Design the post that guides one of the two squeeze springs in the cable robot and limits its travel. Ten a year.

Take the seat block's face as zero. The post screws into an M8 thread there, 15 deep, in aluminium. Round it sits a coil spring of 20 outside and 3 mm wire. The spring pushes on a crosshead whose near face rests at 82.4 and may come in to 66.4, no further. The crosshead is 20 thick and slides on the post in a plastic bush of 8 mm bore, pressed into a 10 mm hole, with a 1 mm flange on the far face. A 15 mm washer and an M5 screw on the post's end must hold the crosshead against 200 N of preload. The spring gives up to 390 N. The post is tightened before the spring goes on, and it gets damp.

One turned piece of 303 stainless can guide, hold and stop. Up to 66.4 it is 12 across, which leaves 1 mm a side inside the spring's 14 mm bore. There it steps down to 7.96 for the bush. The step is the stop: the crosshead meets it after exactly 16 mm, before the coils can bind.

The slim end runs to 103.4, level with the bush's flange when the crosshead is at rest. The washer on the M5 screw therefore holds the preload, but only once it is on. The free springs hold the crosshead some 17 mm farther out, beyond the screw's reach, and the two push back with 400 N when it is home. So it must be clamped down before the screws go in, and again before they come out, or the springs can throw it off. The end is tapped 10 deep.

An M8 stud of 13 fits the block, with a relief so that the shoulder seats flat. A round post offers no grip for a spanner, so a 4 mm cross hole at 55 takes a tommy bar.

CAD program (CadQuery, mm):

```python
"""Spring guide."""

import math
import cadquery as cq

PITCH = {3: 0.5, 4: 0.7, 5: 0.8, 6: 1, 8: 1.25}  # ISO metric coarse
CORE = {3: 2.5, 4: 3.3, 5: 4.2, 6: 5, 8: 6.8}  # tap drills
LEAD_IN = 0.4
RUN = 0.04  # comes off a shaft that runs in a bush or slides into a reamed hole


def polar(length, angle, start=(0, 0)):
    return start[0] + length * math.cos(math.radians(angle)), start[1] + length * math.sin(math.radians(angle))


LOWER_AXLE_Z = 304
SEAT_X = (12, 54)
BUSH_FLANGE = 1
PIN_D = 8
INNER_PIVOT = (138.5, 332.5)
TAIL_L = 57
TAIL_ANGLE = -62
TAIL = polar(TAIL_L, TAIL_ANGLE, INNER_PIVOT)
TOGGLE_L = 235
CROSSHEAD_PIN_X = 34
CROSSHEAD_T = 20
CROSSHEAD_Z = TAIL[1] - math.sqrt(TOGGLE_L**2 - (TAIL[0] + CROSSHEAD_PIN_X) ** 2)
SPRING_TRAVEL = 16
GUIDE_D, GUIDE_THREAD, GUIDE_TAP, TOMMY_D, TOMMY_Z = 12, 13, 10, 4, 55


def tap(body, d, depth):
    """A blind thread, drilled three pitches deeper."""
    return body.faces(">Z").workplane().cboreHole(CORE[d], d, depth, depth + 3 * PITCH[d])


def stud(d, length):
    """A threaded end that points down from its shoulder, with a relief and a chamfer."""
    relief, root = 2 * PITCH[d], d / 2 - 0.75 * PITCH[d]
    return (
        cq.Workplane("XZ")
        .polyline([(0, 0), (root, 0), (root, -relief), (d / 2, -relief), (d / 2, d / 2 - root - length), (root, -length), (0, -length)])
        .close()
        .revolve(360, (0, 0), (0, 1))
    )


GUIDE_L = LOWER_AXLE_Z - SEAT_X[1] - CROSSHEAD_Z + CROSSHEAD_T / 2 + BUSH_FLANGE
GUIDE_STEP = GUIDE_L - BUSH_FLANGE - CROSSHEAD_T - SPRING_TRAVEL

guide = (
    cq.Workplane("XY")
    .circle(GUIDE_D / 2)
    .extrude(GUIDE_STEP)  # its step ends the springs' travel
    .faces(">Z")
    .workplane()
    .circle((PIN_D - RUN) / 2)
    .extrude(GUIDE_L - GUIDE_STEP)
    .faces(">Z")
    .edges()
    .chamfer(LEAD_IN)
)
guide = tap(guide, 5, GUIDE_TAP)
guide = guide.union(stud(8, GUIDE_THREAD))

# a tommy bar tightens it
tommy_hole = cq.Workplane("XZ", origin=(0, 0, TOMMY_Z)).circle(TOMMY_D / 2).extrude(GUIDE_D, both=True)
guide = guide.cut(tommy_hole)

result = guide
```
